Running on a steel Tr30 x 6 left-hand screw, this part moves a breaker truck 612 mm against 3 kN, or 9 kN either way if the truck jams, while the truck's rails keep it from turning. Its front face bears on the truck's plate, and from that face two 10 mm rods, 30 mm either side of the screw's axis and 14 mm above it, reach 66 mm back, are threaded M10 over their last 20 mm, pull the plate on and must not work loose; at the end of the stroke its rear face must meet a collar with a 35 mm rim, fixed 680 mm behind the front face's starting point. A lever turns 28 mm below the axis, the truck's bolts begin 50 mm to the right, the thread is greased once a year in a dusty room, and 1,000 a year are wanted.

The nut turns the screw's rotation into truck travel and is also the stop at the end of the stroke. It is sawn from rectangular brass bar, then bored, threaded and milled. Brass runs well on a steel screw that is greased only once a year.

Its length is 680 - 612 = 68 mm. Ten full turns remain between the end chamfers, so a jam presses the flanks at 9,000 / (10 x 254 mm2) = 3.5 MPa. The 4 mm chamfers open the bore to 32 mm, so the collar's 35 mm rim lands on solid brass outside the thread, at 9,000 / 158 mm2 = 57 MPa.

The 92 x 54 mm section clears the lever by 1 mm and the bolts by 4 mm, and leaves about 12 mm of metal between rods and thread. The rod holes are 10.2 mm for 48 mm, then M10. M5 holes from the top take set screws that lock the rods. The top also has a shallow recess at the rear.

The part in CadQuery (millimetres):

```python
"""Drive nut. Its front face lies on z = 0, z runs to the rear along the screw's axis, and -y is up."""

from math import radians, tan
import cadquery as cq

THICK = 8
LEAD = 6
ROOT_D, NUT_BORE, NUT_ROOT_D, ROOT_W, FLANK, THREAD_CHAMFER = 23, 24, 31, 2, 15, 4
SLEEVE_END = 58
CAGE_SIDE_L = 90
NUT_W, NUT_H, NUT_L, NUT_R = 92, 54, 68, 4
RECESS_W, RECESS_L, RECESS_H, RECESS_R = 30, 22, 1.5, 4
CAGE_Y = SLEEVE_END + THICK
CAGE_BACK_Y = CAGE_Y + CAGE_SIDE_L
TRUCK_Y = CAGE_BACK_Y + THICK
NUT_Y = TRUCK_Y + THICK
TIE_XS = (-30, 30)
TIE_RISE = 14
TIE_SHANK = 10
TIE_THREAD = 20
TIE_HOLE = 10.2
TIE_LOCK_Y, TIE_LOCK_SINK = 214, 8


def barrel(d, start, end, places):
    """A length of one diameter along z."""
    return cq.Workplane("XY", origin=(0, 0, start)).pushPoints(places).circle(d / 2).extrude(end - start)


def thread_grooves(root_d, crest_d, start, turns):
    """The left-hand trapezoidal groove, one solid a turn."""
    mouth = ROOT_W + abs(crest_d - root_d) * tan(radians(FLANK))
    helix = cq.Wire.makeHelix(LEAD, LEAD, root_d / 2, lefthand=True)
    groove = (
        cq.Workplane("XZ")
        .polyline([(root_d / 2, -ROOT_W / 2), (crest_d / 2, -mouth / 2), (crest_d / 2, mouth / 2), (root_d / 2, ROOT_W / 2)])
        .close()
        .sweep(cq.Workplane(obj=helix), isFrenet=True)
    )
    return [groove.translate((0, 0, start + turn * LEAD)).val() for turn in range(turns)]


def forward(x, y, z):
    """A workplane that faces -y, out of the nut's top."""
    return cq.Workplane("XZ", origin=(x, y, z))


nut = (
    cq.Workplane("XY")
    .box(NUT_W, NUT_H, NUT_L, centered=(True, True, False))
    .edges("|Z")
    .fillet(NUT_R)
    .cut(barrel(NUT_BORE, 0, NUT_L, [(0, 0)]))
    .edges("%CIRCLE")
    .edges(cq.selectors.RadiusNthSelector(-1))
    .chamfer(THREAD_CHAMFER)
)

recess = (
    forward(0, -NUT_H / 2, NUT_L)
    .rect(RECESS_W, 2 * RECESS_L)
    .extrude(-RECESS_H)
    .edges("|Y")
    .fillet(RECESS_R)
)
ties = [(x, -TIE_RISE) for x in TIE_XS]
nut = (
    nut.cut(recess)
    .cut(barrel(TIE_HOLE, 0, NUT_L - TIE_THREAD, ties))
    .cut(barrel(TIE_SHANK, 0, NUT_L, ties))
    .copyWorkplane(forward(0, -NUT_H / 2, TIE_LOCK_Y - NUT_Y))
    .pushPoints([(x, 0) for x in TIE_XS])
    .cskHole(5, TIE_LOCK_SINK, 90, depth=NUT_H / 2 - TIE_RISE)
)

grooves = thread_grooves(NUT_ROOT_D, ROOT_D, -LEAD / 2, NUT_L // LEAD + 2)
result = cq.Workplane(obj=nut.val().cut(*grooves).clean())
```
